Inside a gripper, a servo turns a toothed link through this small gear. Datum: the middle plane of the link's teeth, z = 0, on the servo's axis; the servo is on the positive side.
- Link: 38 teeth, module 1, 20°, 6.5 mm wide, glass-filled plastic, centred 25.35 mm away. Ratio 38:12.
- Servo: 25-tooth spline, Ø5.9, 3.35 mm long, from z = 3.75 down to 0.4, with an M3 thread in its end. The gear is drawn against a shoulder at z = 3.75.
- Ball bearing: bore 6 mm, from z = -5 to -10, inner ring Ø8.2. It sits in a cover that must pull off without tools on the gear.
- The fixing screw enters from the bearing's end.
- Torque 1.37 N m stalled; 162° of turn, 300,000 times each way.
- Tooth play about 0.07 mm. 1,500 a year.

At a 6 mm pitch radius, 1.37 N m puts 228 N on the teeth. Over 6.5 mm that is roughly 140 MPa at a plain 12-tooth root, too much for a filled plastic but not for stainless steel 303, which also machines well. The blank is turned, the teeth are hobbed and the spline is broached.

Twelve teeth at 20° would be undercut without a profile shift of about 0.30. A shift of 0.35 avoids that and suits the given centre distance. The rim is 7.5 mm wide, so the link's teeth stay fully covered if either part floats.

The spline socket is 3.6 mm deep, a little more than the spline, and a 5.2 mm bore runs 1 mm further to give the broach room. A 3.2 mm hole takes the screw.

The journal is 5.98 mm across and slides in its bearing, so the cover lifts off. Its shoulder stops 0.3 mm short of the bearing, because the servo already fixes the gear endwise.

CAD program (build123d, mm):

```python
"""Pinion. Sits on the servo's spline, drawn up to its shoulder by one screw; its far end runs in a bearing in the cover"""

from math import acos, cos, hypot, pi, radians, sin, sqrt, tan
from build123d import *

DRAFT, FINE_DRAFT = 1.5, 0.6  # degrees, for moulded parts; nothing on this gear is drafted
BEARING_BORE = 6
BEARING_W = 5
BEARING_RING = 8.2
BEARING_Z = 5  # from the middle plane to the bearing's near face, on the negative side
SHAFT_END = BEARING_Z + BEARING_W
PINION_FLOAT = 0.3
SHOULDER_D = BEARING_RING - 0.2  # smaller than the inner ring, which it faces across the float
JOURNAL_D = BEARING_BORE - 0.02  # the pinion slides in its bearing, so that the cover lifts off
MODULE, PRESSURE_ANGLE = 1, 20
PINION_TEETH = 12
PINION_SHIFT = 0.35
PINION_THINNING = 0.02
PINION_HALF = 3.75
SPLINE_D = 5.9
SPLINE_TEETH = 25
SPLINE_DEPTH = 0.3
SPLINE_SOCKET = 3.6
SPLINE_PILOT_D = 5.2
SPLINE_PILOT = 4.6
SPLINE_HOLE_D = 3.2
UP = (Align.CENTER, Align.CENTER, Align.MIN)


def lean(height, draft=DRAFT):
    """How far a drafted wall draws in over a height."""
    return abs(height) * tan(radians(draft))


def post(places, d, z0, z1, mode=Mode.ADD, draft=FINE_DRAFT):
    """Round bosses or cored holes from their root at z0 to their end at z1, where they are d across."""
    radii = (d / 2 + lean(z1 - z0, draft), d / 2)
    with Locations(*[(x, y, min(z0, z1)) for x, y in places]):
        if draft:
            Cone(*(radii if z1 > z0 else radii[::-1]), abs(z1 - z0), align=UP, mode=mode)
        else:
            Cylinder(d / 2, abs(z1 - z0), align=UP, mode=mode)


def bore(places, d, z0, z1):
    """Straight holes between two heights."""
    post(places, d, z0, z1, Mode.SUBTRACT, draft=0)


def turned(profile):
    """A solid of revolution about z from its half section (r, z)."""
    revolve(Plane.XZ * Face(Wire.make_polygon(profile)), Axis.Z)


EDGE = 0.4  # chamfers and lead-ins of the turned pieces


def polar(r, angle, z=0):
    return Vector(r * cos(angle), r * sin(angle), z)


def tooth_edges(teeth, first, count, thinning, shift=0):
    """Involute teeth with round roots, anticlockwise; the first of them stands that many pitches past -x."""
    alpha, pitch_r = radians(PRESSURE_ANGLE), MODULE * teeth / 2
    base_r, root_r, tip_r = pitch_r * cos(alpha), pitch_r + (shift - 1.25) * MODULE, pitch_r + (shift + 1) * MODULE
    at_base = (MODULE * (pi / 2 + 2 * shift * tan(alpha)) - thinning) / (2 * pitch_r) + tan(alpha) - alpha
    low, high = (sqrt((r / base_r) ** 2 - 1) for r in (max(root_r + 0.4 * MODULE, base_r + 0.02), tip_r))
    radii = [base_r * hypot(1, low + (high - low) * k / 5) for k in range(6)]
    flank = [(r, at_base - tan(acos(base_r / r)) + acos(base_r / r)) for r in radii]
    edges, pitch = [], 2 * pi / teeth
    for middle in (pi + (first + k) * pitch for k in range(count)):
        up, down = ([polar(r, middle + side * half) for r, half in flank[::-side]] for side in (-1, 1))
        edges += [Edge.make_spline(up), Edge.make_three_point_arc(up[-1], polar(tip_r, middle), down[0]), Edge.make_spline(down),
                  Edge.make_three_point_arc(down[-1], polar(root_r, middle + pitch / 2), polar(flank[0][0], middle + pitch - flank[0][1]))]
    return edges


def spline(z0, z1, mode=Mode.ADD):
    """The servo's 25-tooth spline."""
    extrude(Face(Wire.make_polygon([(x, y, z0) for x, y in SPLINE])), z1 - z0, dir=(0, 0, 1), mode=mode)


SPLINE = [tuple(polar(SPLINE_D / 2 - SPLINE_DEPTH * (k % 2), k * pi / SPLINE_TEETH))[:2] for k in range(2 * SPLINE_TEETH)]
PINION_JOURNAL = [(JOURNAL_D / 2 - EDGE, -SHAFT_END), (JOURNAL_D / 2, EDGE - SHAFT_END), (JOURNAL_D / 2, PINION_FLOAT - BEARING_Z),
                  (SHOULDER_D / 2, PINION_FLOAT - BEARING_Z), (SHOULDER_D / 2, -PINION_HALF)]

with BuildPart() as pinion:
    extrude(Face(Wire(tooth_edges(PINION_TEETH, 0, PINION_TEETH, PINION_THINNING, PINION_SHIFT))), PINION_HALF, both=True)
    turned([(0, -SHAFT_END), *PINION_JOURNAL, (0, -PINION_HALF)])
    bore([(0, 0)], SPLINE_HOLE_D, -SHAFT_END, PINION_HALF)
    bore([(0, 0)], SPLINE_PILOT_D, PINION_HALF - SPLINE_PILOT, PINION_HALF)
    spline(PINION_HALF - SPLINE_SOCKET, PINION_HALF, Mode.SUBTRACT)

result = pinion.part
```
